- Spans an underwater vehicle between two round top rails, 60 mm in diameter, with axes 1,200 mm apart; it is welded to both.
- Datum: midway between the rails, at the height of their axes. Distances go to each side.
- Two electronics housings hang below, centred at 150 mm. Their saddles seat 25 mm below the datum.
- Float pads seat 25 mm above it.
- Vertical fasteners pass through weld-in sleeves: 22 mm outside at 13 and 287 mm (M10 straps), 18 mm at 90 and 210 mm (M8), 32 mm at 350 mm (M16 float rods).
- At 3 g, on the rear beam: 1.7 kN down at each float rod, 1.7 kN at each housing, whose middle lies almost under this beam. Strap tension closes on the saddle. The forward beam carries no float and only 0.15 kN at each housing, but a welded camera head and shelves: 1.0 kN, up to 210 mm ahead.
- The rails have 15 mm walls. Each is welded to the top of a 60 × 5 mm round post, 94 mm ahead of the rear beam; the post is 1,026 mm long and leans 19° forward.
- Sea water to 3,000 m. Four a year.

Flat seats 50 mm apart, above and below, call for square tube. I take 50 × 50 × 4 mm in 6061-T6, sawn from stock.

On free ends the bending moment in the middle of the rear beam is 1.7 × 227 + 1.7 × 427 = 1,112 N m. The weakest place is 13 mm from the middle. With the sleeve welded in from outside, its 11 mm bore and the unwelded inner half of the wall are missing there, which leaves a section modulus of about 7,300 mm³ and 152 MPa. Welded 6061 yields at about 110 MPa, so the beam depends on its welded ends.

Rigid ends would take about 740 N m. The post resists turning with 3EI/L, about 890 mm³ × E with its lean, and the rail's twist lowers this to 750 mm³ × E. The beam's own 2EI/L is 2 × 250,000 / 1,154 = 433 mm³ × E. The ends therefore take 740 × 750 / 1,183 = 469 N m, which is 47 MPa at their welds. The middle keeps 643 N m and 88 MPa. The forward beam sees less, at most 353 N m even on free ends.

The tube is 1,154 mm long. Each end is coped to a 30 mm radius, and its top and bottom edges stop short of the rail to leave a weld groove. Holes of 22, 18 and 32 mm go through both walls for the sleeves. An 8 mm hole through both walls, 540 mm out on each side, floods and drains it.

The model, in OpenSCAD:

```openscad
// Housing beam.

$fn = 96;

SIDES = [-1, 1];
TUBE_D = 60;
HALF = 600;
FLOOD_D = 8;
// square cross members
BEAM = 50;
BEAM_WALL = 4;
BEAM_R = 5;
// clearance holes with crush sleeves, by bolt size
CRUSH_D_8 = 18;
CRUSH_D_10 = 22;
CRUSH_D_16 = 32;
FLOAT_ROD_Y = 350;
HOUSING_Y = 150;
HOUSING_D = 260;
HANGER_BOLTS = 120;
U_SLEEVE = 14;
U_R = (HOUSING_D + U_SLEEVE) / 2;
BEAM_LENGTH = 2 * HALF - 46;

module rounded_square(size, r) {
    offset(r = r) square(size - 2 * r, center = true);
}

module square_tube(length) {
    rotate([90, 0, 0])
        linear_extrude(length, center = true)
            difference() {
                rounded_square(BEAM, BEAM_R);
                rounded_square(BEAM - 2 * BEAM_WALL, BEAM_R - BEAM_WALL);
            }
}

module down_through(ys, d) {
    for (y = ys)
        translate([0, y, 0])
            cylinder(d = d, h = BEAM + 2, center = true);
}

function in_pairs(y, apart) = [for (s = SIDES, k = SIDES) s * y + k * apart / 2];

difference() {
    square_tube(BEAM_LENGTH);

    // ends coped to the tubes
    for (s = SIDES)
        translate([0, s * HALF, 0])
            rotate([0, 90, 0])
                cylinder(d = TUBE_D, h = 2 * BEAM, center = true);

    // end floods
    down_through([for (s = SIDES) s * (HALF - 60)], FLOOD_D);
    // rod holes
    down_through([for (s = SIDES) s * FLOAT_ROD_Y], CRUSH_D_16);
    // U-bolts
    down_through(in_pairs(HOUSING_Y, 2 * U_R), CRUSH_D_10);
    // hanger bolts
    down_through(in_pairs(HOUSING_Y, HANGER_BOLTS), CRUSH_D_8);
}
```
